A flat steel latch swings on a fixed shaft in a breaker's mechanism and must stay in line with the roller that it holds. This part keeps it at its distance from the frame plate on one side.

- Shaft: 19.94 mm. It is bent by 7.2 kN further along, so nothing may be cut into it here.
- The latch's face and the plate's face are 30 mm apart; the latch needs 0.2 mm of end play.
- The latch's hub is 34 mm across; the plate's hole is 20 mm.
- A coil spring, 10 mm across, passes with its centre line 25.5 mm from the shaft's axis.
- The latch swings 6° at each operation; side forces are small.
- Greased, indoors; 150 a year.

A circlip would be the usual way to place the latch, but its groove would weaken a shaft that is already bent by 7.2 kN. A loose sleeve does the job and leaves the shaft whole.

Its length is the only size that matters: 29.8 mm between plate and latch, which leaves the 0.2 mm of play. It is turned from free-cutting bar, reamed to 20 mm to slide on the shaft, and parted off to length.

The outside is 25 mm. That gives a 2.5 mm wall and end faces that lie fully on the latch's hub and on the plate round its hole, and it keeps 8 mm away from the passing spring. The ends only rub through 6° under small side forces, so they aren't hardened.

CAD program (FreeCAD, mm):

```python
"""Middle latch sleeve."""

import FreeCAD as App
import Part
from FreeCAD import Vector


def size(span):
    return abs(span[1] - span[0])


PLAY = 0.5  # between neighbours on a shaft or pin
TRIP_BEARING_BORE = 20  # the shaft's nominal diameter
PLATE_T = 6
PLATE_X = 160
CENTRE_PLATE_X = -85
LEVER_T = 15
LINKAGE_X = -56
LATCH_SHAFT_D = TRIP_BEARING_BORE
LATCH_SLEEVE_D = 25
END_PLAY = 0.2
CLOSE_LATCH_X = (-131, -121)
LATCH_SLEEVES = {"Left latch sleeve": (-PLATE_X, CLOSE_LATCH_X[0] - PLAY), "Middle latch sleeve": (CLOSE_LATCH_X[1] + END_PLAY, CENTRE_PLATE_X - PLATE_T),
                 "Right latch sleeve": (CENTRE_PLATE_X, LINKAGE_X - LEVER_T / 2 - END_PLAY)}


def sleeve(bore, d, length):
    """A plain tube along z from 0."""
    return Part.makeCylinder(d / 2, length).cut(Part.makeCylinder(bore / 2, length))


name = "Middle latch sleeve"

result = sleeve(LATCH_SHAFT_D, LATCH_SLEEVE_D, size(LATCH_SLEEVES[name]))
Part.show(result)
```
